A soft suction cup is held on its fitting by a bead inside the neck. Under a pull of up to 55 N the neck widens and the bead can slip out. I need something round the neck to stop that.

Measure from the collar's top face, which is 23 mm across. Above it is a groove 2 mm high with an 18.4 mm root and R0.5 corners, then a square-edged flange, 20 mm across and 2.5 mm thick. The neck wall behind the groove is 2.45 mm thick, with a modulus of about 10 MPa. The part comes on from above with about 40 N, over the wetted flange, which gives way: a gripper's jaws close into a funnel under the part, lead the flange into it and open at the collar. It mustn't squeeze the neck at rest or stand out beyond the collar. Indoor use, up to 60 °C. It goes on a throwaway product, 50,000 a year.

What counts here is hoop stiffness. The neck wall offers 2.45 × 2 × 10 = 49 N per unit strain. A closed PA6 hoop with a section of about 1.04 mm², at roughly 1,000 MPa, adds about 1,000 N, twenty times as much. Injection moulding makes it cheaply in one shot.

The bore is 18.4 mm, equal to the groove's root, so the ring holds the neck without squeezing it. Its 2 mm height fills the groove. The outside is 19.6 mm, which gives a 0.6 mm wall and keeps the ring just inside the flange's edge.

Both ends of the bore have a chamfer 0.3 mm wide and 0.52 mm high. Its mouth is 19 mm across, so the funnel must first squeeze the 20 mm flange to less than that; the chamfer then helps it through. It also makes room for the groove's rounded corners; only the chamfer's outer edge touches them, by about 0.04 mm, which the soft neck absorbs. With both ends alike, the ring can't be fitted upside down.

The part in build123d (millimetres):

```python
"""Neck ring. A stiff hoop that keeps the neck from widening, so that the fitting's bead stays in under load. It goes on either way up."""

from math import radians, tan
from build123d import *

FLANGE_D = 20
RING_CATCH = 0.8  # how far the flange overhangs the root of the ring's groove
RING_D = 19.6
RING_H = 2
RING_CHAMFER = 0.3  # at both ends of the bore: the lead-in, and room for the groove's corners
RING_LEAD_ANGLE = 30  # of those chamfers, from the axis
SEAT_D = FLANGE_D - 2 * RING_CATCH
RING_LEAD_H = RING_CHAMFER / tan(radians(RING_LEAD_ANGLE))

with BuildPart() as ring:
    with BuildSketch(Plane.XZ):
        with BuildLine():
            Polyline(
                (SEAT_D / 2 + RING_CHAMFER, 0), (RING_D / 2, 0), (RING_D / 2, RING_H), (SEAT_D / 2 + RING_CHAMFER, RING_H),
                (SEAT_D / 2, RING_H - RING_LEAD_H), (SEAT_D / 2, RING_LEAD_H), close=True,
            )
        make_face()
    revolve(axis=Axis.Z)

result = ring.part
```
